Two servos move a patrol robot's head, one for turning and one for nodding, and the same pinion has to fit both. Each servo ends in a steel disc, 21 mm across and 3 mm thick, with four M3 threads on a 7 mm radius. Outward from the disc's face, over 8 mm, the pinion meets an aluminium gear of module 1 and 20°: 60 teeth at 50.1 mm between axes on one servo, 80 teeth at 60.1 mm on the other. The stronger servo stalls at 3.2 N m; speeds stay near 90°/s, dry and indoors. We need 200 a year.

Both centre distances lead to 40 teeth: half of 100 is 50 mm, half of 120 is 60 mm, each with 0.1 mm left for play. At stall the teeth carry 160 N (3.2 N m over 20 mm). Across 8 mm that bends them with about 51 MPa, which free-cutting brass stands. Brass also runs better dry against aluminium than aluminium would.

The blank is turned and hobbed over its full 9.5 mm. The extra 1.5 mm holds a 21.05 mm recess that fits over the servo's disc and centres the teeth, so the screws need not. Four 3.2 mm holes on the 7 mm radius pass the M3 screws. There is a 7 mm bore in the middle.

CAD program (FreeCAD, mm):

```python
"""Neck pinion, from its outer face at z = 0 towards the servo, whose disc's face lies at z = 8."""

import math
import FreeCAD as App
import Part
from FreeCAD import Vector

EDGE = 0.5  # lead-in on turned pieces
GEAR_MODULE = 1
PINION_TEETH = 40
GEAR_W = 8
BACKLASH = 0.1
HORN_D = 21
HORN_BOLT_R = 7
HORN_PILOT = 1.5
NECK_PINION = [(GEAR_MODULE * (PINION_TEETH + 2), GEAR_W + HORN_PILOT)], [(7, GEAR_W), (HORN_D + 0.05, HORN_PILOT)]
UP = Vector(0, 0, 1)


def polar(radius, *degrees):
    return [Vector(radius * math.cos(math.radians(a)), radius * math.sin(math.radians(a)), 0) for a in degrees or (45, 135, 225, 315)]


def contour(steps, way):
    """(diameter, z) along turned steps, outside (way 1) or inside (-1), with each standing edge broken."""
    points, z = [], 0
    for k, (d, length) in enumerate(steps):
        start, end = [not 0 <= n < len(steps) or way * (d - steps[n][0]) > 0 for n in (k - 1, k + 1)]
        points += [(d - 2 * way * EDGE, z), (d, z + EDGE)] if start else [(d, z)]
        z += length
        points += [(d, z - EDGE), (d - 2 * way * EDGE, z)] if end else [(d, z)]
    return points


def length_of(steps):
    return sum(length for _, length in steps[0])


def turned(steps):
    """The half section of a turned piece."""
    outline = contour(steps[0], 1) + contour(steps[1], -1)[::-1]
    points = [Vector(d / 2, 0, z) for d, z in outline]
    return Part.Face(Part.makePolygon(points + points[:1]))


def tooth_gap(teeth):
    """A gap of an involute gear of 20 degrees, centred on +x."""
    pitch = GEAR_MODULE * teeth / 2
    base, root, tip = pitch * math.cos(math.radians(20)), pitch - 1.25 * GEAR_MODULE, pitch + 1.2 * GEAR_MODULE

    def involute(r):
        a = math.acos(min(base / r, 1))
        return math.tan(a) - a

    half = (math.pi * GEAR_MODULE / 2 + BACKLASH) / 2 / pitch - involute(pitch)
    flank = [polar(r, math.degrees(half + involute(r)))[0] for r in (root + 0.3, pitch, tip)]
    foot = Vector(root, flank[0].y - 0.25, 0)
    other_flank = [Vector(p.x, -p.y, 0) for p in flank]
    other_foot = Vector(foot.x, -foot.y, 0)
    return Part.Face(Part.Wire([
        Part.Arc(*flank).toShape(),
        Part.makeLine(flank[2], other_flank[2]),
        Part.Arc(*other_flank[::-1]).toShape(),
        Part.makeLine(other_flank[0], other_foot),
        Part.makeLine(other_foot, foot),
        Part.makeLine(foot, flank[0]),
    ]))


# The section starts in the middle of a gap, which keeps the seam off the teeth
half_tooth = 180 / PINION_TEETH
pinion = turned(NECK_PINION).rotated(Vector(0, 0, 0), UP, half_tooth).revolve(Vector(0, 0, 0), UP, 360)

gap = tooth_gap(PINION_TEETH).extrude(UP * length_of(NECK_PINION))
pinion = pinion.cut([gap.rotated(Vector(0, 0, 0), UP, (2 * k + 1) * half_tooth) for k in range(PINION_TEETH)])

pinion = pinion.cut([Part.makeCylinder(3.2 / 2, GEAR_W, p) for p in polar(HORN_BOLT_R)])

result = pinion
Part.show(result)
```
